The left side of a robot's electronics cabinet needs a removable wall, from z = 380 to 832 mm above the floor, that leaves the shelf bracket in place when it comes off. With x from the robot's middle and y rearward from its axle, the cabinet's outline is 215 mm out at the door seam, y = −171, widens to 225 at y = −76 and runs straight to the rear at y = 36; square posts with M4 threads at x = 158, z = 420, 570 and 720, offer faces at y = −169.5 and 34.5. A scanner 66 mm in diameter looks out at y = −24, z = 440, a 12 mm thick bracket centred on x = 158 passes the rear face above z = 753, and 60 panels are made a year. Below z = 751 the cabinet's rear panel, 1.5 mm thick with its inner face at y = 36, reaches out to x = 170 and shares the rear post's three M4 screws.

One sheet can be side wall and both end flanges, so the panel is 1.5 mm 5052-H32, laser-cut, rolled and folded, then powder coated. The flanges reach in to x = 146, far enough to lie on the posts, and take six M4 screws in 4.5 mm holes. The rear three also hold the edge of the rear panel, which lies over the flange; with them out, that panel stays up by the three on its far side, and the flange slides out from under it.

The 6° change of direction at y = −76 is rolled to a 1,500 mm radius instead of folded, so no crease shows. The rear corner has a 20 mm radius. The front one is folded tight, 3 mm outside, because the door closes against it.

Above z = 751 the rear flange is cut back to x = 166. The bracket's outer face is at 164, so the panel pulls straight off sideways with 2 mm to spare and the shelf stays on.

The scanner's opening is 70 mm, which gives 2 mm all round for the build-up of bracket and panel tolerances.

CAD program (CadQuery, mm):

```python
"""Left panel."""

import math
import cadquery as cq

CLEAR = {2.5: 2.9, 3: 3.4, 4: 4.5, 5: 5.5, 6: 6.6}  # ISO 273 medium
SIDE_R = 1500
CAB_HALF, CAB_REAR, CAB_BEND_Y = 225, 36, -76
CAB_SIDE_TURN = 6
CAB_REAR_R = 20
PANEL_T, PANEL_Z, PANEL_TOP_Z, PANEL_SEAM_Y = 1.5, 380, 832, -171
POST = 20
REAR_POST, FRONT_POST = (158, CAB_REAR - PANEL_T - POST / 2), (158, PANEL_SEAM_Y + PANEL_T + POST / 2)
PANEL_SCREW_Z, SHELF_SCREW_Z = (420, 570, 720), (765, 790)
EYE_Y = -24
EYE_Z = 440
EYE_HOLE = 70
SHELF_ARM_T = 12
SHELF_ROOT_Z = SHELF_SCREW_Z[0] - 12


def tan(angle):
    return math.tan(math.radians(angle))


def cabinet_bend(inset):
    """The cabinet's widest place, where its side turns toward the nose."""
    return CAB_HALF - inset, CAB_BEND_Y + inset * tan(CAB_SIDE_TURN / 2)


def flank_x(y, inset=0):
    """The cabinet's half width on the slanted stretch ahead of its widest place."""
    x, bend_y = cabinet_bend(inset)
    return x + (y - bend_y) * tan(CAB_SIDE_TURN)


def panel_block(inset):
    """The full block within the panel's outside, drawn in by inset."""
    seam_y, rear_y = PANEL_SEAM_Y + inset, CAB_REAR - inset
    seam = (flank_x(seam_y, inset), seam_y)
    bend = cabinet_bend(inset)
    rear = (CAB_HALF - inset, rear_y)
    block = (
        cq.Workplane("XY", origin=(0, 0, PANEL_Z))
        .polyline([(FRONT_POST[0] - 12, seam_y), seam, bend, rear, (REAR_POST[0] - 12, rear_y)])
        .close()
        .extrude(PANEL_TOP_Z - PANEL_Z)
    )
    for (x, y), radius in ((seam, 2 * PANEL_T), (bend, SIDE_R), (rear, CAB_REAR_R)):
        middle = (x, y, (PANEL_Z + PANEL_TOP_Z) / 2)
        block = block.edges("|Z").edges(cq.selectors.NearestToPointSelector(middle)).fillet(radius - inset)
    return block


def make_left_panel():
    """Its rear flange is notched for the shelf arm, which stays when the panel comes off by its six screws; the rear three also hold the rear panel."""
    eye = (
        cq.Workplane("YZ", origin=(CAB_HALF - 5, EYE_Y, EYE_Z))
        .circle(EYE_HOLE / 2)
        .extrude(6)
    )
    # each drilling passes through both flanges
    screws = (
        cq.Workplane("XZ", origin=(0, CAB_REAR, 0))
        .pushPoints([(REAR_POST[0], z) for z in PANEL_SCREW_Z])
        .circle(CLEAR[4] / 2)
        .extrude(CAB_REAR - PANEL_SEAM_Y)
    )
    notch = (
        cq.Workplane("XZ", origin=(0, CAB_REAR, SHELF_ROOT_Z + 98))
        .rect(2 * REAR_POST[0] + SHELF_ARM_T + 4, 200)
        .extrude(PANEL_T)
        .edges("|Y")
        .fillet(3)
    )
    return panel_block(0).cut(panel_block(PANEL_T)).cut(eye).cut(screws).cut(notch)


result = make_left_panel()
```
